One end of a springy plastic bumper hoop is carried on a vertical pivot. The carrier swings 10 degrees either way and pushes a switch rod as it does.

Horizontal sizes are from the pivot axis, heights from the floor.
- Pivot sleeve: steel, 24.9 diameter, height 48 to 107.4; it turns with the carrier.
- Hoop: its outer face is 77 outboard, height 20 to 85. It ends 51.5 ahead and has two M6 screws 103.5 ahead, at heights 32 and 73.
- Rod head: a 60 mm disc at height 75, centred behind the pivot, its face 18.5 behind. It presses with 64 to 81 N.
- Fixed lug: height 108 to 123, reaching over the pivot on a neck 32 wide. Its shoulders, 16 to 32 to either side and 24.4 behind, are the end stops.

300 a year, indoors.

The carrier has to hold the hoop along the machine and offer the rod a face across it, so it is an angle: one strip of 6 mm S235, laser-cut and folded once.

The cross leg lies against the back of the sleeve. With 12.45 of sleeve radius and 6 of sheet, its rear face meets the disc at 18.45. Turned either way, the leg pushes the disc's rim rearward, so both directions reach the same switch. The leg extends 38 inboard of the pivot, enough to cover the disc and to land on the lug's shoulder at 32.

A notch 42 wide in the top edge lets the lug's neck through. At 10 degrees it still clears by about 1.5.

The other leg laps the hoop by 65 along its length and takes both screws through 6.6 holes. They are 41 apart in height, which keeps the long hoop from drooping.

The model, in build123d:

```python
"""Right shoe, the hoop's carrier.

x runs rearward, y outboard and z up from the floor. The pivot axis stands at x = -233.45, y = 235.
"""

import math
from build123d import *

X, Y, Z = Vector(1, 0, 0), Vector(0, 1, 0), Vector(0, 0, 1)
CLEAR = {3: 3.4, 4: 4.5, 5: 5.5, 6: 6.6, 8: 9, 10: 11, 12: 13.5}  # clearance holes
HOOP_HALF = 312
HOOP_Z = 20
SHOE_X, SHOE_H, SHOE_T, HOOP_HOLES = (-350, -215), 100, 6, [(-337, 32), (-337, 73)]
SHOE_LUG_Z = 108
SHOE_NECK, SHOE_SHOULDER = 16, 32
GUIDE_Y = 235


def at(point, way=Z, x=None):
    """A place whose z axis points along way."""
    return Location(Plane(origin=point, z_dir=way, x_dir=x or (Y if abs(Vector(way).X) > 0.99 else X - Vector(way) * Vector(way).X)))


def outline(*corners):
    """A face through corners (u, v), or (u, v, radius) where one is rounded."""
    runs = []
    for k, corner in enumerate(corners):
        a, p, b = (Vector(*corners[(k + j) % len(corners)][:2]) for j in (-1, 0, 1))
        if len(corner) < 3 or not corner[2]:
            runs.append([p])
            continue
        u, v = (a - p).normalized(), (b - p).normalized()
        half = math.acos(u.dot(v)) / 2
        reach = corner[2] / math.tan(half)
        runs.append([p + u * reach, p + (u + v).normalized() * corner[2] * (1 / math.sin(half) - 1), p + v * reach])
    edges = []
    for run, following in zip(runs, runs[1:] + runs[:1]):
        if len(run) == 3:
            edges.append(Edge.make_three_point_arc(*run))
        if (run[-1] - following[0]).length > 1e-6:
            edges.append(Edge.make_line(run[-1], following[0]))
    face = Face(Wire(edges))
    return face if face.normal_at().Z > 0 else -face


def strip(t, *corners):
    """The section of a bent sheet: its outer face runs through corners (u, v, outer radius), turning left."""
    points = [Vector(*c[:2]) for c in corners]
    normals = [Z.cross((b - a).normalized()) for a, b in zip(points, points[1:])]
    inner = []
    for k, p in enumerate(points):
        m, n = normals[max(k - 1, 0)], normals[min(k, len(normals) - 1)]
        q = p + (m + n) * (t / (1 + m.dot(n)))
        inner.append((q.X, q.Y, corners[k][2] - t if len(corners[k]) > 2 else 0))
    return outline(*corners, *inner[::-1])


BASE = (Align.CENTER, Align.CENTER, Align.MIN)
CUT = Mode.SUBTRACT


def along_z(face, z0, z1, mode=Mode.ADD):
    extrude(Plane.XY.offset(z0) * face, z1 - z0, dir=Z, mode=mode)


def block(x0, x1, y0, y1, z0, z1, mode=Mode.ADD):
    with Locations(((x0 + x1) / 2, (y0 + y1) / 2, (z0 + z1) / 2)):
        Box(abs(x1 - x0), abs(y1 - y0), abs(z1 - z0), mode=mode)


def bosses(d, length, way, points, mode=Mode.ADD):
    with Locations(*[at(p, way) for p in points]):
        Cylinder(d / 2, length, align=BASE, mode=mode)


def holes(d, depth, way, points):
    bosses(d, depth, way, points, CUT)


with BuildPart() as shoe:
    along_z(strip(SHOE_T, (SHOE_X[1], GUIDE_Y - SHOE_SHOULDER - 6), (SHOE_X[1], HOOP_HALF + SHOE_T, 14), (SHOE_X[0], HOOP_HALF + SHOE_T)), HOOP_Z, HOOP_Z + SHOE_H)
    holes(CLEAR[6], SHOE_T, Y, [(x, HOOP_HALF, z) for x, z in HOOP_HOLES])
    block(SHOE_X[1] - SHOE_T, SHOE_X[1], GUIDE_Y - SHOE_NECK - 5, GUIDE_Y + SHOE_NECK + 5, SHOE_LUG_Z - 0.6, HOOP_Z + SHOE_H, CUT)  # for the lug's neck

result = shoe.part
```
